One of these clamps each edge of a vacuum oven's door glass onto a flat steel carrier, 324 mm square, that floats on springs. From the carrier's centre and front face, the glass edge is wrapped in silicone that covers 136 to 143.5 mm, is 15.6 mm high when free and must be pressed down to 15 mm; the carrier has 4.5 mm holes 154 mm out, 110 mm each way along the side, for M4 screws with nuts on the front. Coil springs at the corners begin 145 mm from both centre lines, the door's skin comes as near as 25 mm to the carrier, each side transmits up to 65 N of spring force to the glass at an estimated 230 °C, and production takes 1,200 a year.

The clamp has to reach over a 15 mm thick edge and come back down to the carrier, which is a Z section: two opposite folds in 1.2 mm stainless 304. It needs no coating at 230 °C.

The lip's underside is 15 mm above the carrier, so tightening the screws sets the silicone's squeeze by itself. The lip reaches in to 135 mm, 1 mm past the silicone, and presses on its whole width. The web stands at 143.5 mm and keeps the glass centred. The foot runs out to the carrier's edge, with its two 4.5 mm holes 9 mm outside the web, where a nut can be turned.

A length of 250 mm spreads the springs' 65 N to 0.26 N per mm of glass edge and leaves 20 mm to the coils at each corner. At 16.2 mm high it also clears the door's skin. Straight strips are laser cut and folded without tooling of their own.

CAD program (CadQuery, mm):

```python
"""Glass retainer. A Z section over the silicone edging. Origin: the carrier's centre, on its front face; x points outward and z to the front."""

import cadquery as cq

SHEET = 1.2  # stainless sheet; every fold has an inside radius of one thickness
M4_CLEAR = 4.5
GLASS, GLASS_T = 284, 12
EDGING_T = 1.5
RETAINER_L = 250
CARRIER = 324
CARRIER_HOLE = 270
RETAINER_SCREW, RETAINER_PITCH = 154, 220

wall, high = GLASS / 2 + EDGING_T, GLASS_T + 2 * EDGING_T

retainer = (
    cq.Workplane("XZ")
    .polyline([
        (CARRIER_HOLE / 2, high),
        (wall, high),
        (wall, 0),
        (CARRIER / 2, 0),
        (CARRIER / 2, SHEET),
        (wall + SHEET, SHEET),
        (wall + SHEET, high + SHEET),
        (CARRIER_HOLE / 2, high + SHEET),
    ])
    .close()
    .extrude(RETAINER_L / 2, both=True)
)

# inside and outside of the two folds
for x, z, radius in [
    (wall, high, SHEET),
    (wall + SHEET, high + SHEET, 2 * SHEET),
    (wall + SHEET, SHEET, SHEET),
    (wall, 0, 2 * SHEET),
]:
    retainer = retainer.edges("|Y").edges(cq.selectors.NearestToPointSelector((x, 0, z))).fillet(radius)

# screw holes in the lower flange
retainer = (
    retainer.copyWorkplane(cq.Workplane("XY", origin=(RETAINER_SCREW, 0, SHEET)))
    .rarray(1, RETAINER_PITCH, 1, 2)
    .hole(M4_CLEAR)
)

result = retainer
```
